We need a front rail for the fixed shelf in the middle of a desk hutch. It finishes the shelf's edge and keeps the light fittings beneath out of the user's eyes.

Heights are from the desk top, depths from the hutch's front face. The shelf is plywood, from 550 to 568 high, with its front edge 22 mm deep; in that edge is a groove 6.2 mm high, from 556 up, and 8.2 deep. Stiles stand at both sides, 670 mm apart, flush with the front. The light fittings hang 12 mm below the shelf, between 55 and 85 mm deep. A seated user's eye is about 450 high and 500 mm in front of the hutch. A monitor needs 460 mm clear underneath.

The style is classical, in chestnut-brown wood. 400 a year.

The sight line sets the depth. The rail is 46 mm high, so its foot is at 522. A line from the eye past the foot's rear edge climbs 72 mm in 522, and reaches 531 at the back of the lamps. Their underside is at 538, so they stay hidden by 7 mm. The monitor keeps 522 mm of clear height.

It is solid cherry, 670 x 22 mm, planed and moulded in one length. A tongue 6 mm thick and 8 long glues into the shelf's groove along the whole length, which is a far better joint than the end grain against the stiles. The rail also stiffens the shelf's front edge.

The lower edge carries a bead: a 3 mm radius at the foot, and a groove 3 mm square that starts 5 mm above it. The top edge is eased by 2 mm.

The model, in OpenSCAD:

```openscad
// Shelf rail. x = 0 is its middle, y = 0 the hutch's front face, z = 0 the shelf's underside, 550 above the desk.

$fn = 96;

BOARD = 18; // thickness of the plywood shelf
FRONT = 22; // thickness of the rail
EASE = 2; // radius of the top front edge
BAY = 335; // half the open bay
APRON = 46;
HOUSE = 8;
TONGUE = 6;
CHEEK = (BOARD - TONGUE) / 2;
BEAD = 5; QUIRK = 3; BEAD_R = 3; // edge bead at the foot, and the groove beside it

foot = BOARD - APRON;
eps = 0.01;

module groove() {
    translate([-eps, foot + BEAD])
        square([QUIRK + eps, QUIRK]);
}

module tongue() {
    translate([FRONT - eps, CHEEK])
        square([HOUSE + eps, TONGUE]);
}

// section across the rail, drawn with y to the right and z up
module section() {
    difference() {
        hull() {
            translate([BEAD_R, foot + BEAD_R])
                circle(r = BEAD_R);
            translate([EASE, BOARD - EASE])
                circle(r = EASE);
            translate([BEAD_R, foot])
                square([FRONT - BEAD_R, APRON]);
        }
        groove();
    }
    tongue();
}

module rail() {
    rotate([90, 0, 90])
        linear_extrude(height = 2 * BAY, center = true)
            section();
}

rail();
```
